This is the removable half of a clamp that holds a wheel module on a robot's limb. The limb's neck is round, 78 mm h7. The fixed half is 35 mm long and ends at a flat split on the neck's centre line. Its ears reach 61.5 mm either side of the centre, with M12 threads at 52.5 mm, halfway along its length.

The joint has to hold 550 N along the neck, a twist of 60 N m about it and a tilt of 182 N m that pries the halves apart at one end. It is opened and closed often, by one person with a hex key. The neck must be gripped before the halves meet, and the ears must not bend open as the screws are tightened. Four a year.

The tilt sets the clamping force. An M12 screw at 50 N m pulls about 21 kN. Each ear bears on a heel 2.5 mm wide at its tip, with a gap of 0.4 mm inside it, so the ear rests at both ends. The screw stands between heel and wall, and about 9.5 kN a side goes to the neck. With 19 kN in all, an edge unloads at 19,000 x 0.035 / 3 = 222 N m.

The bore's centre lies 0.02 mm below the split, so the crown touches the neck first. The wall is 8.5 mm and so are the ears. Taking the screw's force at a point, an ear sees about 370 MPa beside its hole, which calls for 7075 with its yield near 500.

Spot faces of 20 mm seat the heads. They cut into the barrel and leave 4.5 mm of wall there. Bore and outline are milled from the front, then holes and spot faces from the top.

The model, in FreeCAD:

```python
"""Collar cap. z = 0 is the split, y = 0 the front."""

import FreeCAD as App
import Part
from FreeCAD import Vector
from math import sqrt

CLEAR = {3: 3.4, 4: 4.5, 5: 5.5, 8: 9, 12: 13.5}
COLLAR_LENGTH = 35
COLLAR_BORE, COLLAR_OUTSIDE = 78, 95  # the bore is the limb's neck, h7
COLLAR_SHORT = 0.02  # each half is short by this, so that the neck is touched first
HEEL, HEEL_RAMP, EAR_GAP = 2.5, 3, 0.4  # each ear of the cap bears on a heel at its tip, so half of its screw's force squeezes the neck
EAR_X = 61.5
EAR_THICK = 8.5
EAR_RADIUS = 3.1
CLAMP_SCREW, CLAMP_X, CLAMP_SPOTFACE, SPOTFACE_RADIUS = 12, 52.5, 20, 1  # tighten to 50 N m


def other_side(p):
    return Vector(-p.x, p.y, p.z)


heel = EAR_X - HEEL

spotface = Part.makeCylinder(CLAMP_SPOTFACE / 2, COLLAR_OUTSIDE / 2)
spotface = spotface.makeFillet(SPOTFACE_RADIUS, [e for e in spotface.Edges if e.CenterOfMass.z < 0.001])
spotface.translate(Vector(CLAMP_X, COLLAR_LENGTH / 2, EAR_THICK))
hole = Part.makeCylinder(CLEAR[CLAMP_SCREW] / 2, EAR_THICK, Vector(CLAMP_X, COLLAR_LENGTH / 2, 0))

# the fillet between ear and collar touches the ear's top and the collar's outside
centre = Vector(0, 0, -COLLAR_SHORT)
fillet_z = EAR_THICK + EAR_RADIUS
fillet_x = sqrt((COLLAR_OUTSIDE / 2 + EAR_RADIUS) ** 2 - (fillet_z + COLLAR_SHORT) ** 2)
fillet_centre = Vector(fillet_x, 0, fillet_z)
inward = (centre - fillet_centre).normalize()
on_ear = Vector(fillet_x, 0, EAR_THICK)
on_fillet = fillet_centre + (inward + Vector(0, 0, -1)).normalize() * EAR_RADIUS
on_collar = fillet_centre + inward * EAR_RADIUS

bore_x = sqrt((COLLAR_BORE / 2) ** 2 - (EAR_GAP + COLLAR_SHORT) ** 2)
bore_edge = Vector(bore_x, 0, EAR_GAP)

right = [
    bore_edge,
    Vector(heel - HEEL_RAMP, 0, EAR_GAP),
    Vector(heel, 0, 0),
    Vector(EAR_X, 0, 0),
    Vector(EAR_X, 0, EAR_THICK),
    on_ear,
]
left = [other_side(p) for p in reversed(right)]

front = Part.Wire(
    Part.makePolygon(right).Edges
    + [
        Part.Arc(on_ear, on_fillet, on_collar).toShape(),
        Part.Arc(on_collar, Vector(0, 0, COLLAR_OUTSIDE / 2 - COLLAR_SHORT), other_side(on_collar)).toShape(),
        Part.Arc(other_side(on_collar), other_side(on_fillet), other_side(on_ear)).toShape(),
    ]
    + Part.makePolygon(left).Edges
    + [Part.Arc(other_side(bore_edge), Vector(0, 0, COLLAR_BORE / 2 - COLLAR_SHORT), bore_edge).toShape()]
)
cap = Part.Face(front).extrude(Vector(0, COLLAR_LENGTH, 0))

for angle in (0, 180):
    for tool in (spotface, hole):
        cap = cap.cut(tool.rotated(Vector(0, COLLAR_LENGTH / 2, 0), Vector(0, 0, 1), angle))

result = cap.removeSplitter()
Part.show(result)
```
